- Backs up a row of hand controls on the side of a driverless truck: a start button, two service sockets and a key switch.
- It lies on the outside of a side panel of 2 mm sheet. The panel has four 22.5 mm holes in a vertical row, at 77.5 and 25.5 mm above and below the row's middle.
- The controls are standard 22 mm panel devices, each with a nut behind. Their faces are up to 30 mm across, and the sockets' are 26 x 32 mm.
- Hands push, turn and pull plugs here daily, and the strip is in full view.
- It shows through an opening in the plastic cover, at least 70 mm wide and 300 mm high.
- Indoors; 200 a year.

The panel alone is 2 mm sheet with four large holes close together, and it would give under a key or a stiff plug. A second layer only where the controls sit is cheaper than a thicker panel. So the strip is another 2 mm of DC01, and each device's nut clamps both sheets, 4 mm in all. It needs no screws of its own.

It is 44 mm wide, which leaves almost 11 mm of metal beside each hole and shows a border round every device. Its 250 mm length runs 36 mm past the end holes, and it still stays inside the cover's opening.

The holes repeat the panel's 22.5 mm. The corners have a 4 mm radius. Laser cutting makes the whole shape, and tumbling takes the edges off before the black powder coat.

CAD program (FreeCAD, mm):

```python
"""Switch strip, drawn lying flat: y is up on the truck, and the face toward the panel lies on z = 0."""

import FreeCAD as App
import Part
from FreeCAD import Vector

Z = Vector(0, 0, 1)
PANEL_HOLE = 22.5  # for 22 mm panel devices, IEC 60947-5-1
THIN = 2  # sheet of hoods and panels
STRIP_Z = (920, 868, 817, 765)
STRIP = (44, 250)


def drill(shape, d, points, way, depth):
    """Cuts round holes that start on points."""
    return shape.cut([Part.makeCylinder(d / 2, depth, p, way) for p in points])


STRIP_MIDDLE = (STRIP_Z[0] + STRIP_Z[-1]) / 2

strip = Part.makeBox(*STRIP, THIN, Vector(-STRIP[0] / 2, -STRIP[1] / 2, 0))
corners = [e for e in strip.Edges if abs(e.tangentAt(e.FirstParameter).z) > 0.99]
strip = strip.makeFillet(4, corners)
strip = drill(strip, PANEL_HOLE, [Vector(0, z - STRIP_MIDDLE, 0) for z in STRIP_Z], Z, THIN)

result = strip
Part.show(result)
```
